- Joins a landing leg to the flat underside of a 24.9 kg drone.
- Datum: where the leg's axis meets the underside. The leg leans 21 degrees outboard.
- Leg: carbon tube, 20 mm outside, 1 mm wall. It ends 12 mm from the datum along its axis and has a 3.2 mm fore-and-aft cross hole at 40 mm.
- Body: four M4 threaded inserts, at ±14 mm across and ±19 mm fore and aft.
- A cover plate on the same underside has a straight edge 28.0 mm from the datum, measured 30 degrees forward of inboard. The part is also used turned half round.
- Landing: 146 N upward at the skid, 182 mm outboard of the datum.
- The leg must come out for replacement with hand tools.
- Mud, pesticide, hosing. 4,000 a year.

146 N at 182 mm bends the joint with 27 N m. About the flange's edge, 34 mm from the far screws, 24 N m of this remain and pull each of the two with some 350 N, which M4 inserts can take.

I mould flange and socket as one piece in PA6-GF30. The flange is about 40 x 50 mm and 4 thick. With square corners it would reach 29.8 mm towards the cover plate and foul it; R6.5 corners bring that to 27.6.

The socket is 27 mm outside and grips 50 mm of leg. A moulded bore needs draft and would touch the tube only at one end, so it is cored small and drilled to 20 mm. A 2.2 mm slit with two pairs of ears closes it on the tube by M3 screws. An M3 bolt through the leg's cross hole stops it from pulling out; it seats on bosses 15 mm from the axis. With the bolt out and the ears' screws loose, a broken leg slides out.

CAD program (OpenSCAD, mm):

```openscad
// Leg socket.

$fn = 96;
eps = 0.01;

DRAFT = 0.6;
LEG_LEAN = 21;
LEG_D = 20;
LEG_SOCKET_L = 62;
LEG_SEAT = -12;
LEG_FLANGE_T = 4;
LEG_BOLT_Z = -40;
EAR_X = 16;
EAR_ZS = [-27, -53];
EAR_HALF = 7;
LEG_SCREWS = [for (x = [-14, 14], y = [-19, 19]) [x, y]];
BOLT_SEAT = 15;  // from a tube's axis to the head or nut of its cross bolt

LEG_SOCKET_D = 27;
LEG_CORE_D = 19.2;
SLIT = 2.2;
DRILL_POINT = 0.3;

// Stands a drafted block of this size on z = 0.
module tapered(size, height) {
    loss = 2 * height * tan(DRAFT);
    linear_extrude(height = height, scale = [1 - loss / size[0], 1 - loss / size[1]])
        square(size, center = true);
}

// A block that narrows to both sides of y = 0.
module drafted_y(x0, x1, z0, z1, half) {
    translate([(x0 + x1) / 2, 0, (z0 + z1) / 2])
        hull()
            for (way = [1, -1])
                rotate([-90 * way, 0, 0])
                    tapered([x1 - x0, z1 - z0], half);
}

// A pin, boss or hole along y that narrows away from its start.
module rod(d, start, way, length, draft = 0) {
    translate(start)
        rotate([-90 * way, 0, 0])
            cylinder(h = length, r1 = d / 2, r2 = d / 2 - length * tan(draft));
}

module ear(z, corner = 4, draft = 1) {
    hull()
        for (x = [8 + corner, EAR_X + 5.5 - corner], dz = [-5.5 + corner, 5.5 - corner], way = [1, -1])
            rod(2 * corner, [x, 0, z + dz], way, EAR_HALF, draft);
}

module flange() {
    corner = 6.5;
    rotate([0, LEG_LEAN, 0])
        intersection() {
            drafted_y(-20, 20, -LEG_FLANGE_T - 0.2, 5, 25);
            // its corners clear the cover plate
            linear_extrude(height = 20, center = true)
                offset(r = corner)
                    square([40.2 - 2 * corner, 50.2 - 2 * corner], center = true);
        }
}

// The origin is where the leg's axis meets the body's underside. z runs up the leg and x outboard,
// so the underside lies tilted by the leg's lean.
module leg_socket() {
    difference() {
        union() {
            intersection() {
                translate([0, 0, -LEG_SOCKET_L - 1])
                    cylinder(h = LEG_SOCKET_L + 11, d = LEG_SOCKET_D);
                drafted_y(-30, 30, -LEG_SOCKET_L, 20, 15);
            }
            flange();
            for (z = EAR_ZS)
                ear(z);
            for (way = [1, -1])
                rod(9, [0, 0, LEG_BOLT_Z], way, BOLT_SEAT, draft = 1);
        }

        // everything above the body's underside
        rotate([0, LEG_LEAN, 0])
            translate([-50, -50, 0])
                cube(100);

        // the drafted core
        translate([0, 0, -LEG_SOCKET_L])
            cylinder(h = LEG_SOCKET_L + 10, r1 = LEG_CORE_D / 2,
                     r2 = LEG_CORE_D / 2 - (LEG_SOCKET_L + 10) * tan(DRAFT));

        // the slit
        translate([(5 + 30) / 2, 0, -LEG_SOCKET_L - eps])
            tapered([30 - 5, SLIT], EAR_ZS[0] + 8 + LEG_SOCKET_L + eps);

        for (z = EAR_ZS)
            rod(3.4, [EAR_X, -20, z], 1, 40);

        // the drilled seat of the leg
        rotate_extrude()
            polygon([
                [0, -LEG_SOCKET_L - eps],
                [LEG_D / 2, -LEG_SOCKET_L - eps],
                [LEG_D / 2, LEG_SEAT],
                [0, LEG_SEAT + LEG_D * DRILL_POINT]
            ]);
        rod(3.2, [0, -20, LEG_BOLT_Z], 1, 40);

        // screw holes through the flange
        rotate([0, LEG_LEAN, 0])
            for (p = LEG_SCREWS)
                translate([p[0], p[1], -LEG_FLANGE_T - 0.5])
                    cylinder(h = LEG_FLANGE_T + 0.5 + eps, d = 4.5);
    }
}

leg_socket();
```
